This is the lower of two plates that hold the arms of a delivery drone. Take the centre as datum, with Y fore and aft. Four arms leave at 45° to the axes, each in clamps at 49 and 93 mm radius. A cross tube along X has clamps at 59 and 93 mm each side. Every clamp has two M3 bolts, 16 mm either side of its tube.

Further M3 points are: spacers at (±11, ±97), dome posts at (0, ±93), a circuit board at (±40, 11) and (0, ±32), and a battery cage at (±27.5, ±108). At full thrust each arm's inner clamp pushes down with 444 N. Propellers sweep in to 284 mm radius. The plate flies outdoors, weight counts, and 25 are needed a year.

The load arrives at the bolts, about 222 N each, so a thin strong sheet will do: 1.5 mm 7075-T6. Left bare, this alloy pits in the rain, so the plate is black anodised once it is cut. The shape is flat and full of holes, which suits laser cutting and needs no tooling for 25 a year.

The outermost clamp bolts lie at 94.4 mm radius. A 206 mm disc leaves about 7 mm of metal outside their 3.4 mm holes. The cage points lie beyond the disc, so a tongue 72 mm wide runs out to 116 mm fore and aft rather than the whole disc growing. Where tongue and disc meet, and at the tongue's ends, the corners are rounded to 6 mm.

A 44 mm window in the centre and eight of 20 mm on a 76 mm radius take out about 17 g. The eight lie midway between the clamp lines, at 22.5° and every 45° from there, so they stay clear of every bolt.

CAD program (build123d, mm):

```python
"""Bottom plate."""

import math
from build123d import *

ARM_ANGLES = (225, 315, 45, 135)
SHEET_T = 1.5
M3_CLEAR = 3.4
CLAMP_BOLTS = 32
ROOT_CLAMPS = (49, 93)
BOTTOM_PLATE_D = 206
TONGUE_W, TONGUE_Y = 72, 116
FRAME_SPACER_X, FRAME_SPACER_Y = 11, 97
WINDOW_D, WINDOW_R, WINDOWS = 20, 76, 8
CENTRE_WINDOW_D = 44
BOOM_CLAMPS = (59, 93)
WELL_R = ROOT_CLAMPS[1]
BOARD_POSTS = [(40, 11), (0, 32), (-40, 11), (0, -32)]  # beside the boom, which passes over the board
HANGERS = (55, 216)


def polar(radius, angle, across=0):
    """The point at that radius and bearing, shifted to its left by across."""
    c, s = math.cos(math.radians(angle)), math.sin(math.radians(angle))
    return radius * c - across * s, radius * s + across * c


def grid(w, h):
    return [(x * w / 2, y * h / 2) for x, y in ((-1, -1), (1, -1), (1, 1), (-1, 1))]


def ring(pcd, count, start=0):
    return [polar(pcd / 2, start + 360 * k / count) for k in range(count)]


BOLT_SIDES = (-CLAMP_BOLTS / 2, CLAMP_BOLTS / 2)
ROOT_STATIONS = [(r, a) for angles, radii in ((ARM_ANGLES, ROOT_CLAMPS), ((0, 180), BOOM_CLAMPS)) for a in angles for r in radii]
ROOT_BOLTS = [polar(r, a, s) for r, a in ROOT_STATIONS for s in BOLT_SIDES]
FRAME_SPACERS = grid(2 * FRAME_SPACER_X, 2 * FRAME_SPACER_Y)
DOME_POSTS = ring(2 * WELL_R, 2, 90)

with BuildPart() as plate:
    with BuildSketch() as outline:
        Circle(BOTTOM_PLATE_D / 2)
        Rectangle(TONGUE_W, 2 * TONGUE_Y)
        fillet([v for v in outline.vertices() if abs(v.Y) > WELL_R], 6)
        Circle(CENTRE_WINDOW_D / 2, mode=Mode.SUBTRACT)
        with PolarLocations(WINDOW_R, WINDOWS, start_angle=180 / WINDOWS):
            Circle(WINDOW_D / 2, mode=Mode.SUBTRACT)
    extrude(amount=SHEET_T)
    with Locations(*ROOT_BOLTS, *FRAME_SPACERS, *DOME_POSTS, *BOARD_POSTS, *grid(*HANGERS)):
        Hole(M3_CLEAR / 2)

result = plate.part
```
